- Passes the holding torque of a servo motor's brake, 1.73 Nm in either sense, from a floating friction disc to the shaft.
- Datum: the shaft's shoulder, 16 mm across. Behind it the seat is 13 mm, with a 3 x 3 x 6 key standing 1.2 mm proud. The hub is set against the shoulder in retaining compound, which holds it endwise and needs 0.05 mm of play on the diameter.
- The disc has 18 internal teeth, module 1.25, 20 degrees, between 20 and 25.5 mm diameter. They lie 5.6 to 8.1 mm behind the shoulder, and the disc must slide freely on the hub.
- A fixed plate with a 28 mm bore passes over the hub during assembly and stays round it, 2.95 to 5.35 mm behind the shoulder.
- The brake's armature begins at 8.35 mm; stay clear of it.
- Three bowed clips of 0.05 mm strip, 1.2 mm wide and about 0.3 mm high, each hook over the ends of one tooth and stop rattle. Inside their hooks they span 3.4 mm. They must not carry the torque.

The disc needs teeth only at the rear, but the key wants more length. So the hub is 7.5 mm long, with teeth on the last 3.3 mm and a plain boss ahead of them. The boss is 19.2 mm across, just under the tooth roots, which lets the hob run out.

C45 is strong enough without hardening: 1.73 Nm at the 11.25 mm pitch radius is 154 N, about 10 N on each of fifteen teeth. On the key it is 266 N. The blank is turned, the teeth hobbed and the keyway broached.

The other three teeth carry the clips. Each has one flank milled 0.22 mm deep, so a clip stands about 0.1 mm proud: enough to press on the disc, while the untouched teeth take the load before the clip is flattened. The tips have a 0.6 mm chamfer at the rear, where the disc comes on.

CAD program (build123d, mm):

```python
"""Brake hub."""

import math
from build123d import *

SLIP = 0.05
HUB_SEAT_D = 13
HUB_KEYWAY = (3, 1.8)
MODULE = 1.25
TEETH = 18
PRESSURE_ANGLE = 20
HUB_L = 7.5
HUB_BOSS_D = 19.2
HUB_BOSS_L = 4.2
LEAVES = 3
LEAF_SEAT, LEAF_SEAT_W = 0.22, 3  # each clip lies on a flat sunk into its flank, so the other teeth bear the brake's torque


def polar(r, angle):
    return r * math.cos(math.radians(angle)), r * math.sin(math.radians(angle))


def outline(points, plane=Plane.XY):
    """A polygon. A third number breaks that corner: a chamfer, or a radius if it is negative."""
    with BuildSketch(plane) as sketch:
        Polygon(*[p[:2] for p in points], align=None)
        for x, y, size in (p for p in points if len(p) > 2):
            corner = sketch.vertices().sort_by_distance((x, y, 0))[0]
            chamfer(corner, size) if size > 0 else fillet(corner, -size)
    return sketch.sketch


def half_section(points):
    """Half of a turned piece's section, from (radius, z) corners."""
    return outline(points, Plane.XZ)


def round_the_axis(r, angles):
    return [Rot(0, 0, angle) * Pos(r, 0, 0) for angle in angles]


HUB_TIP_D = MODULE * (TEETH + 2)
HUB_BORE = HUB_SEAT_D + SLIP
HUB_KEYWAY_TOP = HUB_SEAT_D / 2 + 1.4  # DIN 6885
ON_FLANK = Rot(0, 0, -PRESSURE_ANGLE) * Location(Plane((0, 0, (HUB_BOSS_L + HUB_L) / 2), x_dir=(0, 0, 1), z_dir=(0, 1, 0)))
LEAF_FLANKS = [place * ON_FLANK for place in round_the_axis(MODULE * TEETH / 2, [90 / TEETH + k * 360 / LEAVES for k in range(LEAVES)])]


def spline_outline(root, tip, play=0.0):
    """Involute teeth between two radii, the first on +x."""
    pitch = MODULE * TEETH / 2
    base = pitch * math.cos(math.radians(PRESSURE_ANGLE))
    involute = lambda r: math.degrees(math.tan(a := math.acos(base / max(r, base))) - a)
    half = lambda r: 90 / TEETH + math.degrees(play / pitch) + involute(pitch) - involute(r)
    with BuildSketch() as teeth:
        with BuildLine():
            for k in range(TEETH):
                at = lambda r, side, k=k: polar(r, k * 360 / TEETH + side * half(r))
                for side in (-1, 1):
                    Line(at(root, side), at(base, side))
                    ThreePointArc(at(base, side), at(pitch, side), at(tip, side))
                RadiusArc(at(tip, 1), at(tip, -1), tip)
                RadiusArc(at(root, -1, k + 1), at(root, 1), root)
        make_face()
    return teeth.sketch


def hub_section():
    return [(HUB_BORE / 2, 0, 0.3), (HUB_BOSS_D / 2, 0, 0.3), (HUB_BOSS_D / 2, HUB_BOSS_L), (HUB_TIP_D / 2, HUB_BOSS_L, 0.3), (HUB_TIP_D / 2, HUB_L, 0.6), (HUB_BORE / 2, HUB_L, 0.3)]


with BuildPart() as hub:
    revolve(half_section(hub_section()), Axis.Z)
    extrude(spline_outline(MODULE * (TEETH / 2 - 1.25), HUB_TIP_D / 2 + 0.1), HUB_L, mode=Mode.INTERSECT)
    Box(HUB_KEYWAY_TOP, HUB_KEYWAY[0], HUB_L, align=(Align.MIN, Align.CENTER, Align.MIN), mode=Mode.SUBTRACT)
    with Locations(*LEAF_FLANKS):
        Box(HUB_L, LEAF_SEAT_W, 2 * LEAF_SEAT, mode=Mode.SUBTRACT)

result = hub.part
```
